- Last pinion of a servo's gear train; it drives the output wheel and must turn as one with a 2 mm thick steel wheel at its upper end.
- Heights from the gear-room floor: output wheel z = 4 to 8; carried wheel z = 8.6 to 10.6. A gear below ends at z = 4.05, and a bush above begins at z = 10.7. Leave 0.1 mm to each.
- Output wheel: 32 teeth, module 0.5, 20 degrees, shift -0.4, axis 10.5 mm away.
- Runs on a fixed, hardened 2.01 mm pin, greased, at up to 267 rpm.
- At stall it passes 0.4 N m: 160 N on the teeth.
- Lost motion matters, but bores this small can't be ground after hardening.
- Yearly need: 20,000.

The 10.5 mm centre distance and 32 teeth leave ten for the pinion. A shift of +0.4 matches the wheel and nearly removes the undercut that ten teeth would have. The tips are trimmed by 0.1 module to widen their lands from 0.13 to 0.21 mm, giving 6.3 mm across.

160 N on 3.85 mm of shared face means a contact stress of about 1,550 MPa, so it is 16MnCr5, hobbed and case-hardened. Between bore and tooth root there is 1.06 mm of steel.

To carry the wheel, the same teeth run on for the last 2 mm, turned down to 5.2 mm. They make a spline with no extra cutting, and the step up to full height is the wheel's shoulder. A 0.15 mm chamfer starts the press.

The bore is reamed to 2.03 mm before hardening. Its 0.02 mm on the pin allows for the slight movement that can't be ground away. The length is 6.45 mm, which gives the 0.1 mm at each end.

The part in build123d (millimetres):

```python
"""Pinion 3, drawn upside down: its upper end, which carries the wheel, is at z = 0."""

import functools
import math
from collections import namedtuple
from build123d import *

GEAR_BORE = 2.03
Gear = namedtuple("Gear", "module teeth shift")
PINION_3 = Gear(0.5, 10, 0.4)
PRESSURE_ANGLE, BACKLASH = 20, 0.015
TIP_CUT = 0.1  # modules off the tips of the pinions, which leaves them a land of 0.4 modules
STUB_3_D = 5.2
STUB_CHAMFER = 0.15
WHEEL_3_W = 2
PINION_3_Z = 4.15
GEARS_TOP = 10.6
PINION_3_L = GEARS_TOP - PINION_3_Z


def polar(radius, degrees):
    return radius * math.cos(math.radians(degrees)), radius * math.sin(math.radians(degrees))


def tip_d(gear):
    return gear.module * (gear.teeth + 2 + 2 * gear.shift - (2 * TIP_CUT if gear.shift > 0 else 0))


def root_d(gear):
    return gear.module * (gear.teeth - 2.5 + 2 * gear.shift)


@functools.cache
def toothed(gear, outside=None, thinning=BACKLASH):
    """The section of a spur gear with a tooth on +X, its tips cut to the diameter outside."""
    alpha = math.radians(PRESSURE_ANGLE)
    pitch, root, tip = gear.module * gear.teeth / 2, root_d(gear) / 2, (outside or tip_d(gear)) / 2
    base = pitch * math.cos(alpha)
    thickness = gear.module * (math.pi / 2 + 2 * gear.shift * math.tan(alpha)) - thinning

    def half_angle(radius):
        roll = math.acos(min(base / radius, 1))
        return math.degrees(thickness / (2 * pitch) + math.tan(alpha) - alpha - math.tan(roll) + roll)

    foot = max(base, root)
    radii = [foot + (tip - foot) * (k / 4) ** 1.5 for k in range(5)]
    step = 360 / gear.teeth
    with BuildLine() as tooth:
        for side in (-1, 1):
            flank = [polar(r, side * half_angle(r)) for r in radii]
            Spline(flank)
            if root < base:
                Line(polar(root, side * half_angle(foot)), flank[0])
        CenterArc((0, 0), tip, -half_angle(tip), 2 * half_angle(tip))
        CenterArc((0, 0), root, half_angle(foot), step - 2 * half_angle(foot))
    section = Face(Wire([edge.rotate(Axis.Z, k * step) for k in range(gear.teeth) for edge in tooth.edges()]))
    return section if section.normal_at().Z > 0 else -section


def half_section(*points):
    """A polygon of (radius, height) to revolve about Z."""
    with BuildSketch(Plane.XZ) as section:
        Polygon(*points, align=None)
    return section.sketch


gear = PINION_3
length = PINION_3_L
stub_d = STUB_3_D
stub_l = WHEEL_3_W
neck = None

# The bore is reamed before case-hardening, which moves it by 0.002, and is too small to be ground after it
stub_r, outside = stub_d / 2, tip_d(gear)
with BuildPart() as pinion:
    extrude(toothed(gear), amount=length)
    revolve(half_section((stub_r - STUB_CHAMFER, 0), (outside, 0), (outside, stub_l), (stub_r, stub_l), (stub_r, STUB_CHAMFER)), mode=Mode.SUBTRACT)
    if neck:
        neck_r, neck_z = neck[0] / 2, length - neck[1]
        revolve(half_section((neck_r, neck_z), (outside, neck_z), (outside, length), (neck_r, length)), mode=Mode.SUBTRACT)
    Hole(GEAR_BORE / 2, length)

result = pinion.part
```
